Five million screw caps a year, for a PP freezer tube that stands with 95 others on a 9 mm grid. Fingers turn the cap, or a machine does so from above in a full rack.

Heights from the top of the tube's 8.9 mm collar:
- Neck thread to 2.6: right hand, two starts, 0.75 mm pitch, 7.8 over 7.3 mm.
- Plain pilot, 7.2 mm, from 2.9 to the rim at 3.8.
- Shut, your mouth stands at 0.1; overtightened, it lands on the collar.
- A soft ring, 1.2 mm thick, is moulded into the cap afterwards through a 1.2 mm stem from above. Its face lies at 3.6 when shut. Its mould core needs a plain bore to close on.
- The machine's bit fits a 6.6 mm socket, 2.5 mm deep, with eight splines reaching in to 5.5 mm.
- Top at 7.9 or lower.

It sees 200 N mm, 2 bar, and -196 to 121 °C.

On a 9 mm grid the cap can be 8.9 mm wide. Cutting its thread 0.1 mm over the neck's, at 7.9 over 7.4 mm, leaves a skirt of about 0.5 mm. Medical PP matches the tube's shrinkage in the cold.

The cap is injection moulded on a core that unscrews. The plain seat above the thread is therefore 7.35 mm, so that the core's tip passes the 7.4 mm crests. About 0.5 mm of that seat stays free below the ring for the second core to close on. An 8.2 mm countersink catches the 7.2 mm pilot from 0.5 mm aside.

A 0.6 mm deck, with a 1.2 mm hole for the stem, parts the ring from the drive socket. Eight notches give fingers a grip and keep the cap from turning with the core. Each has a spline behind it, since the wall there would otherwise be 0.3 mm. The splines slope at the top to lead the bit in. Overall height is 7.8 mm.

The model, in build123d:

```python
"""Cap, drawn upright with its mouth at z = 0, which is 0.1 above the collar's top when shut.

LENGTH, COLLAR_Z and the heights from NECK_Z to CAP_Z count from the tube's foot.
"""

from math import radians, tan
from build123d import *

LENGTH, EDGE, DRAFT = 52, 0.2, 1
COLLAR_D, COLLAR_Z, COLLAR_H = 8.9, 43, 1.1  # the most that the 9 mm pitch of an SBS 96 rack takes
THREAD_D = 7.8
NECK_H = 3.8
THREAD_DEPTH, THREAD_PLAY = 0.25, 0.1  # the cap's is cut larger by the play, which leaves its skirt 0.5: the grid has no room for more
PILOT_D, PILOT_H, LIP = 7.2, 0.9, 0.1
CAP_D, CROWN_LOW_D, CROWN_TOP_D, CROWN_H, CROWN_EDGE = COLLAR_D, 8.8, 8.6, 1.9, 0.5
NOTCHES, NOTCH_TOP_W, NOTCH_LOW_W, NOTCH_ROOT_D, NOTCH_ROOT_R, NOTCH_FLARE = 8, 0.9, 0.5, 7.2, 0.15, 0.5
COUNTERSINK_D, COUNTERSINK_H = 8.2, 0.3  # it runs on through the thread's crests, and finds the pilot from 0.5 aside
RUN_OUT, DECK = 0.25, 0.6
SOCKET_D, SPLINE_D, SPLINE_W, SPLINE_ROOT = 6.6, 5.5, 1.3, 0.3  # grips the maker's own decapper spigot by friction
SPLINE_LEAD, SPLINE_LAND = 0.5, 0.5
SEAL_T = 1.2
STEM_D = 1.2
SQUEEZE, CAP_GAP = 0.2, 0.1  # shut, the ring is squeezed 17%; at 25% the skirt lands on the collar
NECK_Z = COLLAR_Z + COLLAR_H
RIM_Z = NECK_Z + NECK_H
PILOT_Z = RIM_Z - PILOT_H
THREAD_Z = PILOT_Z - (THREAD_D - PILOT_D) / 2  # the top of the full thread
ROOT_D = THREAD_D - 2 * THREAD_DEPTH
SEAT_D = ROOT_D + THREAD_PLAY / 2  # inside the cap's crests, so that its core unscrews and the seal's core passes them
CAP_Z = NECK_Z + CAP_GAP
CAP_H = LENGTH - CAP_Z
THREAD_END = THREAD_Z + RUN_OUT - CAP_Z  # this and the next five from the cap's mouth
SEAT_Z = THREAD_END + (THREAD_D - SEAT_D) / 2
SEAL_Z = RIM_Z - SQUEEZE - CAP_Z
CEILING_Z = SEAL_Z + SEAL_T
SOCKET_Z = CEILING_Z + DECK
CROWN_Z = CAP_H - CROWN_H
UP = (Align.CENTER, Align.CENTER, Align.MIN)


def corners(sketch, *points):
    """The sketch's vertices at these (radius, height) points."""
    return [sketch.vertices().sort_by_distance((r, z, 0))[0] for r, z in points]


def drive_socket():
    """The room for the decapper's spigot: a spline stands behind each notch, with a lead-in on top."""
    with BuildPart() as room:
        with BuildSketch(Plane.XY.offset(CAP_H)) as plan:
            Circle(SOCKET_D / 2)
            with PolarLocations((SPLINE_D + SPLINE_W) / 2, NOTCHES):
                Circle(SPLINE_W / 2, mode=Mode.SUBTRACT)
            fillet(plan.vertices(), SPLINE_ROOT)
        extrude(amount=SOCKET_Z - CAP_H, taper=DRAFT)
        fillet(room.edges().group_by(Axis.Z)[0], EDGE)
        with BuildSketch(Plane.XZ):
            Polygon((0, CAP_H - SPLINE_LEAD), (SPLINE_D / 2 - LIP, CAP_H - SPLINE_LEAD), (NOTCH_ROOT_D / 2 - SPLINE_LAND, CAP_H), (0, CAP_H), align=None)
        revolve(axis=Axis.Z)
    return room.part


def notch():
    with BuildPart() as room:
        with BuildSketch(Plane.YZ.offset(NOTCH_ROOT_D / 2)) as vee:
            Polygon((-NOTCH_LOW_W / 2, CROWN_Z), (NOTCH_LOW_W / 2, CROWN_Z), (NOTCH_TOP_W / 2, CAP_H), (-NOTCH_TOP_W / 2, CAP_H), align=None)
            with Locations((0, CAP_H)):
                Rectangle(NOTCH_TOP_W + 3 * NOTCH_FLARE, NOTCH_FLARE, align=(Align.CENTER, Align.MIN))
            fillet(corners(vee, (-NOTCH_TOP_W / 2, CAP_H), (NOTCH_TOP_W / 2, CAP_H)), NOTCH_FLARE)
            fillet(vee.vertices().group_by(Axis.Y)[0], EDGE)
        extrude(amount=(CAP_D - NOTCH_ROOT_D) / 2)
        fillet(room.faces().sort_by(Axis.X)[0].edges(), NOTCH_ROOT_R)
    return room.part


def cap_bore():
    """Half section of the cap's inside: countersink, thread, and the plain seat that takes the pilot and the seal."""
    ceiling = (SEAT_D / 2 - (CEILING_Z - SEAT_Z) * tan(radians(DRAFT)), CEILING_Z)
    with BuildSketch() as section:
        Polygon((0, 0), (COUNTERSINK_D / 2, 0), (THREAD_D / 2, COUNTERSINK_H), (THREAD_D / 2, THREAD_END),
                (SEAT_D / 2, SEAT_Z), ceiling, (0, CEILING_Z), align=None)
        fillet(corners(section, ceiling), EDGE)
    return section.sketch


with BuildPart() as cap:
    with BuildSketch(Plane.XZ) as section:
        Polygon((0, 0), (CAP_D / 2, 0), (CROWN_LOW_D / 2, CROWN_Z), (CROWN_TOP_D / 2, CAP_H), (0, CAP_H), align=None)
        fillet(corners(section, (CROWN_TOP_D / 2, CAP_H)), CROWN_EDGE)
        add(cap_bore(), mode=Mode.SUBTRACT)
    revolve(axis=Axis.Z)
    add(drive_socket(), mode=Mode.SUBTRACT)
    with Locations((0, 0, CEILING_Z)):
        Cylinder(STEM_D / 2, DECK, align=UP, mode=Mode.SUBTRACT)
    with PolarLocations(0, NOTCHES):
        add(notch(), mode=Mode.SUBTRACT)

result = cap.part
```
